- Holds an air actuator above a valve and leaves the stem coupling within reach.
- Datum: the valve's shoulder, 88 mm across; heights upward from it, sideways sizes from the stem axis.
- Valve neck: 71.4 mm. A lock ring 96 mm across and 15 mm high presses down at 22 mm with a face 85 mm across; its lugs start 2 mm higher.
- Actuator boss: 139.7 mm across, underside at 289 mm, with four M10 threads on a 68 mm square. The screws come from below.
- Stem guide: 39.9 mm across, from 228 mm up; its 53.9 mm flange fills the top 8 mm.
- Moving inside: a coupling 46 mm and a disc 64 mm across.
- Travel scale: two M3 screws at 185 and 206 mm, 49 mm left of the axis, on a face 4.5 mm in front of it.
- Positioner: two M8 holes 57.15 mm apart at 246 mm, on a face 75 mm in front.
- Loads: 36.5 kN down, 21.7 kN up. Outdoors.
- 200 a year.

Two legs with an open window between them let a fitter reach coupling, gland and screws. This shape suits a sand casting, here in ductile iron, parted through the middle of both legs with 1.5° of draft.

The legs are 16 mm thick and 60 mm deep. With some 900 mm² each, 36.5 kN gives about 20 MPa of plain compression. They stand 131 mm apart, well clear of the 64 mm disc.

The casting has 3 to 4 mm of stock on foot, head and positioner pad. The foot's 71.6 mm bore leaves 0.2 mm of play on the neck. Flat seats are milled for the lock ring and the screw heads, with 10 mm corners for the cutter. A 40 mm bore locates the stem guide, while the counterbore for its flange is 0.6 mm larger, so that only the bore centres it. A 9 mm rib on the left leg carries the scale.

The part in CadQuery (millimetres):

```python
"""Yoke."""

import cadquery as cq
from math import acos, atan2, cos, pi, radians, sin, tan

STROKE = 38
PLAY = 0.1  # between the valve's neck and the foot's bore, all round
STOCK = 3  # on the machined faces of castings
DRAFT = 1.5
SLOPE = tan(radians(DRAFT))
CUTTER_R = 10  # inside corners of deep milled cuts
CLEAR = {3: 3.4, 4: 4.5, 8: 9, 10: 11, 20: 22}  # clearance holes
COARSE = {3: 0.5, 4: 0.7, 5: 0.8, 8: 1.25, 10: 1.5, 20: 2.5}  # ISO pitches
YOKE_Z = 362
MOUNT_D = 71.4
YOKE_H, YOKE_W, YOKE_DEPTH, LEG_T, YOKE_FOOT_T, YOKE_FOOT_D = 289, 163, 60, 16, 22, 94
YOKE_OUT_R, YOKE_IN_R, LEG_KNEE, LEG_TOP, LEG_TOP_W = 42, 20, 208, 267, 134
LEG_KNEE_R, LEG_EDGE_R, LEG_CORNER_R, LEG_LEAN, CHIN_R = 60, 2.5, 5, 4, 10
YOKE_WINDOW, YOKE_CHIN_D, TOWER_D = 234, 116, 139.7
YOKE_SCREW_D = 10
YOKE_SCREW_SPAN = 68
SEAT_PAD_Y = 22
SEAT_PAD_W = 108
PAD_Y, PAD_Z, PAD_SPAN, PAD_R, PAD_PEAK, PAD_TAP, PAD_TAP_DEPTH = 75, 246, 57.15, 10, 270, 8, 14  # positioner pad, holes 2-1/4 inch apart
RIB_X, RIB_Z, RIB_T, RIB_GUSSET = 40, 166, 9, 10
SCALE_X = -49
SCALE_SCREW_D = 3
SCALE_SCREWS = 21
BOSS_Z = YOKE_Z + YOKE_H
GUIDE_D, GUIDE_L, GUIDE_FLANGE_D, GUIDE_FLANGE_T = 40, 61, 54, 8
STOP_NUT_H = 11
DISC_T = 1.52
DISC_Z = BOSS_Z - GUIDE_L - STROKE - STOP_NUT_H - DISC_T  # at full lift, the nut above the disc meets the stem guide
SCALE_Z = DISC_Z + DISC_T / 2 + STROKE / 2


def outline(*corners, grow=0):
    """A sketch of a counterclockwise polygon, its sides moved out by grow; a third number rounds that corner."""
    points = [cq.Vector(*c[:2]) for c in corners]
    sides = [(b - a).normalized() for a, b in zip(points, points[1:] + points[:1])]
    moved = []
    for i, point in enumerate(points):
        before, after = sides[i - 1], sides[i]
        p = point + (before - after) * (grow / before.cross(after).z)
        moved.append((p.x, p.y))
    sketch = cq.Sketch().polygon(moved + moved[:1])
    for c, p in zip(corners, moved):
        if len(c) > 2:
            sketch = sketch.reset().vertices(cq.selectors.NearestToPointSelector((*p, 0))).fillet(c[2] + grow)
    return sketch.reset()


def drafted(depth, slope, *corners):
    """An outline extruded both ways from the XZ plane; a positive slope narrows it."""
    end = outline(*corners, grow=-depth * slope).moved(cq.Location((0, 0, depth)))
    half = cq.Workplane("XZ").placeSketch(outline(*corners), end).loft(ruled=True)
    return half.union(half.mirror("XZ"))


def yoke_bosses(floor, roof):
    """The round foot and head, with draft on the sides that face each other."""
    head, foot, top = TOWER_D / 2, YOKE_FOOT_D / 2, YOKE_H + STOCK + 1
    profile = outline((0, roof), (YOKE_CHIN_D / 2, roof, LEG_EDGE_R), (head, LEG_TOP - LEG_CORNER_R, CHIN_R), (head, top), (0, top))
    gap = (
        cq.Workplane("YZ")
        .polyline([
            (0, floor - 0.5), (head, floor - 0.5 - head * SLOPE), (head, roof + 0.5 + head * SLOPE),
            (0, roof + 0.5), (-head, roof + 0.5 + head * SLOPE), (-head, floor - 0.5 - head * SLOPE),
        ])
        .close()
        .extrude(head, both=True)
    )
    return (
        cq.Workplane("XZ").placeSketch(profile).revolve()
        .union(cq.Workplane("XY", origin=(0, 0, -STOCK)).circle(foot).extrude(floor + STOCK))
        .cut(gap)
    )


def pad_outline(y, grow):
    """The positioner pad at y: a slot with a rounded peak, its sides moved out by grow."""
    ear = PAD_R * cos(radians(60)), PAD_R * sin(radians(60))
    peak = PAD_PEAK - PAD_Z
    slope = atan2(peak - ear[1], PAD_SPAN / 2 + ear[0])
    r, peak_r = PAD_R + grow, 2 * PAD_R + grow
    peak_center = peak - 2 * PAD_R / cos(slope)
    # the flank leaves the round end at this angle
    normal = pi / 2 - slope
    angle = normal + acos((PAD_R * cos(normal - radians(60)) + grow) / r)
    x, z = PAD_SPAN / 2 + r * cos(angle), r * sin(angle)
    peak_x, peak_z = peak_r * sin(slope), peak_center + peak_r * cos(slope)
    return (
        cq.Workplane("XZ", origin=(0, y, PAD_Z))
        .moveTo(-PAD_SPAN / 2, -r)
        .lineTo(PAD_SPAN / 2, -r)
        .threePointArc((PAD_SPAN / 2 + r, 0), (x, z))
        .lineTo(peak_x, peak_z)
        .threePointArc((0, peak_center + peak_r), (-peak_x, peak_z))
        .lineTo(-x, z)
        .threePointArc((-PAD_SPAN / 2 - r, 0), (-PAD_SPAN / 2, -r))
        .close()
        .val()
    )


def yoke_casting():
    """Parted through both legs, with stock on the foot, the head and the pad."""
    out, inside = YOKE_W / 2, YOKE_W / 2 - LEG_T
    floor, roof = YOKE_FOOT_T + STOCK, YOKE_WINDOW - STOCK - 1
    legs = drafted(
        YOKE_DEPTH / 2, SLOPE,
        (-out, -STOCK, YOKE_OUT_R), (out, -STOCK, YOKE_OUT_R), (out, LEG_KNEE, LEG_KNEE_R),
        (LEG_TOP_W / 2, LEG_TOP, LEG_CORNER_R), (-LEG_TOP_W / 2, LEG_TOP, LEG_CORNER_R), (-out, LEG_KNEE, LEG_KNEE_R),
    )
    window = drafted(
        YOKE_DEPTH, -SLOPE,
        (-inside, floor, YOKE_IN_R), (inside, floor, YOKE_IN_R), (inside, LEG_KNEE, LEG_KNEE_R),
        (inside - LEG_LEAN, roof, LEG_CORNER_R), (LEG_LEAN - inside, roof, LEG_CORNER_R), (-inside, LEG_KNEE, LEG_KNEE_R),
    )
    pad_depth = PAD_Y + 2 * STOCK - YOKE_DEPTH / 2
    pad = cq.Solid.makeLoft(
        [pad_outline(pad_depth - PAD_Y - STOCK, pad_depth * SLOPE), pad_outline(-PAD_Y - STOCK, 0)], True
    )
    rib = drafted(
        RIB_T / 2, SLOPE,
        (-RIB_X, YOKE_WINDOW), (-inside - LEG_LEAN, YOKE_WINDOW), (-inside - LEG_LEAN, RIB_Z - 1.5 * RIB_GUSSET),
        (RIB_GUSSET - inside, RIB_Z), (-RIB_X, RIB_Z, LEG_EDGE_R),
    )
    return (
        legs.cut(window)
        .faces("|Y").edges().fillet(LEG_EDGE_R)
        .union(yoke_bosses(floor, roof))
        .union(cq.Workplane(obj=pad))
        .union(rib)
    )


def seat(depth):
    """A milled cut along y, as wide as the seats."""
    return cq.Workplane("XY").box(SEAT_PAD_W, depth, 4 * CUTTER_R).edges("|Y").fillet(CUTTER_R)


def tapped(d, depth):
    """A blind tapped hole in the pad: full thread 2 pitches past the screw, drilled 2 pitches deeper."""
    pitch = COARSE[d]
    drill = round(d - pitch + 0.01, 1)
    thread_end, drill_end = depth + 2 * pitch, depth + 4 * pitch
    return (
        cq.Workplane("XY", origin=(0, -PAD_Y, PAD_Z))
        .polyline([
            (0, 0), (d / 2, 0), (d / 2, thread_end), (drill / 2, thread_end),
            (drill / 2, drill_end), (0, drill_end + drill / 2 / tan(radians(70))),
        ])
        .close()
        .revolve()
    )


SCALE_SCREW_Z = [SCALE_Z - 2 + side * SCALE_SCREWS / 2 for side in (-1, 1)]

yoke = yoke_casting().intersect(
    cq.Workplane("XY").box(2 * YOKE_W, 2 * PAD_Y, YOKE_H, centered=(True, True, False))
)

# seat of the lock ring
yoke = yoke.cut(seat(2 * YOKE_FOOT_D).translate((0, 0, YOKE_FOOT_T + 2 * CUTTER_R)))

# seats of the screws
for side in (-1, 1):
    yoke = yoke.cut(seat(PAD_Y).translate((0, side * (SEAT_PAD_Y + PAD_Y / 2), YOKE_WINDOW - 2 * CUTTER_R)))

foot = cq.Workplane("XY", origin=(0, 0, YOKE_FOOT_T))
head = cq.Workplane("XY", origin=(0, 0, YOKE_H))
yoke = (
    yoke
    .cut(foot.circle(MOUNT_D / 2 + PLAY).extrude(-YOKE_FOOT_T))
    .cut(head.circle((GUIDE_FLANGE_D + 0.5) / 2).extrude(-GUIDE_FLANGE_T))
    .cut(head.circle(GUIDE_D / 2).extrude(-GUIDE_L - STOCK))
    .cut(
        head.rarray(YOKE_SCREW_SPAN, YOKE_SCREW_SPAN, 2, 2)
        .circle(CLEAR[YOKE_SCREW_D] / 2)
        .extrude(-GUIDE_L)
    )
)

for side in (-1, 1):
    yoke = yoke.cut(tapped(PAD_TAP, PAD_TAP_DEPTH).translate((side * PAD_SPAN / 2, 0, 0)))

yoke = yoke.cut(
    cq.Workplane("XZ", origin=(0, -RIB_T / 2, 0))
    .pushPoints([(SCALE_X, z - YOKE_Z) for z in SCALE_SCREW_Z])
    .circle(SCALE_SCREW_D / 2)
    .extrude(-RIB_T)
)

result = yoke
```
